Each arm of an ellipsometer has an optical tube, one for the light source and one for the camera lens. A stand must hold the tube on the beam's axis.

- The arm's spine is a flat bench 48 mm below the axis. A keyway 12 mm wide and 2.5 mm deep runs in it along the beam, directly under the axis.
- The spine is 20 mm thick and can be reached from its back before the arm is closed. Two clearance holes for M4 screws pass through it, 14 mm to either side of the axis. They are counterbored 8 mm deep from the back, which leaves 12 mm under the heads.
- The tube is 31.96 mm in diameter. With what it carries it weighs up to 0.3 kg.
- The tube's lengthwise position is set elsewhere, so the stand must grip it at any point and let it slide and turn when released. The grip must not mark it.
- The arm's cover leaves 77 mm of width, centred on the axis, and 48 mm above it.
- Room temperature, no vibration of note.
- 60 a year.

A split clamp fits the task: open, it lets the tube slide and turn; closed, it grips nearly all round and leaves no mark as a set screw would. The block is milled from 6061, bored 32 mm while still whole so that the bore is round, and slit last.

The tube has 0.04 mm of play, so the 1.5 mm slit need close by only π × 0.04 = 0.13 mm. One M4 screw crosses it 22.5 mm above the axis, outside the bore. The block is 44 mm wide, which leaves 6 mm beside the tube, and rises 29 mm above the axis to house the screw. Both are well inside the cover.

A tongue 11.98 mm wide fits the keyway and puts the bore on the beam with 0.02 mm of side play. It is 2 mm high, so it can't touch the keyway's floor and lift the foot. Two M4 threads in the foot take screws from the spine's back. The block is 20 mm long along the beam.

The model, in FreeCAD:

```python
"""Tube holder.

The origin lies on the beam's axis, in one end face of the block. Height above the axis is y.
z, here called UP, runs along the beam, and FRONT points down to the spine.
"""

import math
import FreeCAD as App
import Part
from FreeCAD import Vector

UP = Vector(0, 0, 1)
RIGHT = Vector(1, 0, 0)
FRONT = Vector(0, -1, 0)
SIDES = (-1, 1)
PITCH = 0.7
CLEARANCE = 4.5
COUNTERBORE = 8
SLIP = 0.02

ARM_BACK = -68
SPINE_T = 20
BENCH = ARM_BACK + SPINE_T  # the spine's face, on which the optics stand
KEY_W = 12
KEY_H = 2

SCREW_D, SCREW_LENGTH = 4, 20

TUBE_D = 32
HOLDER_W, HOLDER_T, HOLDER_TOP, HOLDER_SLIT = 44, 20, 29, 1.5
HOLDER_SCREWS = [Vector(side * 28 / 2, BENCH - 12, HOLDER_T / 2) for side in SIDES]
HOLDER_CLAMP = Vector(10, 22.5, HOLDER_T / 2)


def bore(shape, d, start, end, seat, way):
    """Cut a cylinder from start to end along way, measured from the seat."""
    base = seat + way * min(start, end)
    return shape.cut(Part.makeCylinder(d / 2, abs(end - start), base, way))


def thread_depth():
    """From the head's seat to the end of a blind thread: past the screw's tip by a pitch and a half, rounded up to the next half millimetre."""
    return SCREW_LENGTH + math.ceil(3 * PITCH) / 2


def tap(shape, grip, seat, way):
    """A blind tapped hole, with the drill's run-out."""
    end = thread_depth()
    shape = bore(shape, SCREW_D, -grip, -end, seat, way)
    return bore(shape, SCREW_D - PITCH, -end, -end - 2 * PITCH, seat, way)


def mount_blank(width, top, thickness, r=5):
    """A block that stands on the spine, with its tongue."""
    key = (KEY_W - SLIP) / 2
    half = width / 2
    bend = r * (1 - math.sqrt(0.5))
    lower = Part.makePolygon([
        Vector(-half, top - r, 0),
        Vector(-half, BENCH, 0),
        Vector(-key, BENCH, 0),
        Vector(-key, BENCH - KEY_H, 0),
        Vector(key, BENCH - KEY_H, 0),
        Vector(key, BENCH, 0),
        Vector(half, BENCH, 0),
        Vector(half, top - r, 0),
    ])
    right = Part.Arc(Vector(half, top - r, 0), Vector(half - bend, top - bend, 0), Vector(half - r, top, 0))
    upper = Part.LineSegment(Vector(half - r, top, 0), Vector(-half + r, top, 0))
    left = Part.Arc(Vector(-half + r, top, 0), Vector(-half + bend, top - bend, 0), Vector(-half, top - r, 0))
    outline = Part.Wire(lower.Edges + [right.toShape(), upper.toShape(), left.toShape()])
    return Part.Face(outline).extrude(Vector(0, 0, thickness))


holder = mount_blank(HOLDER_W, HOLDER_TOP, HOLDER_T)
holder = bore(holder, TUBE_D, 0, HOLDER_T, Vector(0, 0, 0), UP)
holder = holder.cut(Part.makeBox(HOLDER_SLIT, HOLDER_TOP, HOLDER_T, Vector(-HOLDER_SLIT / 2, 0, 0)))

# clamp screw across the slit; clearance and thread meet in the middle of the slit
holder = bore(holder, COUNTERBORE, 0, HOLDER_W / 2, HOLDER_CLAMP, RIGHT)
holder = bore(holder, CLEARANCE, 0, -HOLDER_CLAMP.x, HOLDER_CLAMP, RIGHT)
holder = tap(holder, HOLDER_CLAMP.x, HOLDER_CLAMP, RIGHT)

# two screws from the spine's back into the foot
for seat in HOLDER_SCREWS:
    holder = tap(holder, 12, seat, FRONT)

result = holder
Part.show(result)
```
